Our pool cleaner carries its motor high up, and would lie on its side in the water without lift under the roof of the lid. Two floats provide it, one to each side. Each should displace at least 0.4 litre.

Datum: the pool floor, under the machine's middle; the float's own centre line is 93 mm to the side. The lid's inner face is 185 mm high at mid-length and falls to 155 mm at 150 mm toward nose and tail. Across, there is room from 62 to 122 mm. The filter stands below: up to 145 mm high as far as 120 mm from the middle, and lower beyond, where the space is free down to 116 mm.

Two 8 mm posts come down from the lid on the centre line, 60 mm before and behind the middle, and end at 165 mm. They take 3.5 mm screws with 12 mm washers. The float is wet for years at up to 1.8 m depth. 40,000 a year.

Depth and years of soaking rule out open foam and a hollow shell that might leak, so I use closed-cell foam, formed in a mould with its parting at the flat underside.

The shape simply fills the room. The top is an arc that rises to 183 mm in the middle and drops to 150 mm near the ends, under the lid's curve. The underside is flat at 146 mm over the filter. Past 127 mm from the middle, where the filter is lower, a leg at each end reaches down to 120 mm. With 304 mm of length and 54 of width this comes to about 0.47 litre, or 4.6 N before its own weight.

For the posts there are two holes of 7.6 mm at the seat, tight on 8 mm, so the float stays up while the screws go in. From below, 15 mm recesses lead to the posts' ends at 165 mm, where the washer carries a ring of foam.

The model, in CadQuery:

```python
"""Float. x runs from the machine's middle, y from the float's own centre line, z up from the pool floor."""

import math
import cadquery as cq

SIDES = (-1, 1)
LARGE_BOSS = 8
FLOAT_WIDTH = 54
FLOAT_Z = 146
FLOAT_TOP = 183
FLOAT_X = (127, 152)
FLOAT_FOOT_Z = 120
FLOAT_SCREW_X = 60
FLOAT_SEAT_Z = 165


def peg(d, z0, z1, x, y, draft=0.7):
    """Upright round post or core pin: d across at z1, growing by its draft toward the root at z0."""
    height = abs(z1 - z0)
    root = d / 2 + height * math.tan(math.radians(draft))
    way = cq.Vector(0, 0, math.copysign(1, z1 - z0))
    return cq.Workplane(obj=cq.Solid.makeCone(root, d / 2, height, cq.Vector(x, y, z0), way))


(inner, outer), half, foot = FLOAT_X, FLOAT_WIDTH / 2, FLOAT_FOOT_Z

section = (
    cq.Workplane("YZ")
    .polyline([
        (half - 2, foot - 1),
        (half, FLOAT_Z),
        (half - 1.3, FLOAT_TOP + 1),
        (1.3 - half, FLOAT_TOP + 1),
        (-half, FLOAT_Z),
        (2 - half, foot - 1),
    ])
    .close()
    .extrude(outer + 1, both=True)
)

foam = (
    cq.Workplane("XZ")
    .moveTo(1 - outer, FLOAT_Z + 4)
    .threePointArc((0, FLOAT_TOP), (outer - 1, FLOAT_Z + 4))
    .lineTo(outer, FLOAT_Z)
    .lineTo(outer - 2, foot)
    .lineTo(inner + 2, foot)
    .lineTo(inner, FLOAT_Z)
    .lineTo(-inner, FLOAT_Z)
    .lineTo(-inner - 2, foot)
    .lineTo(2 - outer, foot)
    .lineTo(-outer, FLOAT_Z)
    .close()
    .extrude(half + 1, both=True)
    .intersect(section)
)

screws = [(side * FLOAT_SCREW_X, 0) for side in SIDES]
for x, y in screws:
    foam = foam.cut(peg(15, FLOAT_Z, FLOAT_SEAT_Z, x, y, 2))
    foam = foam.cut(peg(LARGE_BOSS - 0.4, FLOAT_TOP, FLOAT_SEAT_Z, x, y))

result = foam
```
